The shoulder's motor, brake and belt stand out from the turret's side and need a cover that lifts off for service. It is to be a sleeve made of two equal halves; this is the half.

Datum: the turret's flat side, z = 0, and the sleeve's centre line.
- Inside stands a carrier plate, 227.9 mm wide, reaching from 111 mm below the centre line to 106 mm above. It lies from z = 52 to 64.
- The plate has M5 threads in both side edges, 70 mm above and below the centre line, at z = 58.
- The motor ends at z = 263. A separate cap closes the outer end and gives 7 mm of depth inside.

People brush past it and lean on it. Keep it light, with no sharp corners. Six halves a year.

A closed square sleeve can't be folded in one piece, since it would shut round the press brake's tool. Two equal U shapes can: each needs two bends, and both come from one flat pattern.

The sheet is 2 mm 5052-H32, which bends and welds well. An inside radius of 12 mm is six times the thickness, and leaves a rounded corner for people to brush against.

Each half is 116.7 mm wide, 230 high and 258 long. The finished sleeve is 229.4 mm wide inside, which leaves the carrier plate 0.75 mm a side. A sleeve 228 mm wide inside would leave only 0.05 mm. That is too little for folded and welded sheet: each half can come out 0.3 mm narrow, and the welds draw the two closer still, so the sleeve could jam on the plate. Of the 1.5 mm in all, two narrow halves take 0.6 and leave 0.9 for the welds. The screws easily pull in 0.75 mm a side. The cap's designer is asked to make the cap 233.4 mm wide, to match the sleeve. With the cap's 7 mm there is 265 mm of depth, 2 mm more than the motor needs.

The welds run along the middle of top and bottom. The two 5.5 mm screw holes are in the side, clear of them.

The part in CadQuery (millimetres):

```python
"""Cover half. Two of these, welded along their edges, sleeve the shoulder motor."""

import cadquery as cq

CLEAR = {3: 3.4, 4: 4.5, 5: 5.5, 6: 6.6, 8: 9, 10: 11, 12: 13.5}
PILLAR_L = 52
MOTOR_PLATE_T = 12
COVER_W = 233.4  # of the whole sleeve; leaves the carrier plate 0.75 a side
COVER_H = 230
COVER_L = 258
COVER_T = 2
COVER_R = 12
COVER_SCREW_Y = 70


def both(v):
    return -v, v


def block(width, height, r):
    """A block from the weld plane out to x = width, its two far corners rounded."""
    return (
        cq.Workplane("XY")
        .box(width, height, COVER_L, centered=(False, True, False))
        .edges("|Z and >X")
        .fillet(r)
    )


x = COVER_W / 2
screw_holes = (
    cq.Workplane("YZ", origin=(x - 2 * COVER_T, 0, 0))
    .pushPoints([(s, PILLAR_L + MOTOR_PLATE_T / 2) for s in both(COVER_SCREW_Y)])
    .circle(CLEAR[5] / 2)
    .extrude(2 * COVER_T)
)
half = (
    block(x, COVER_H, COVER_R + COVER_T)
    .cut(block(x - COVER_T, COVER_H - 2 * COVER_T, COVER_R))
    .cut(screw_holes)
)

result = half
```
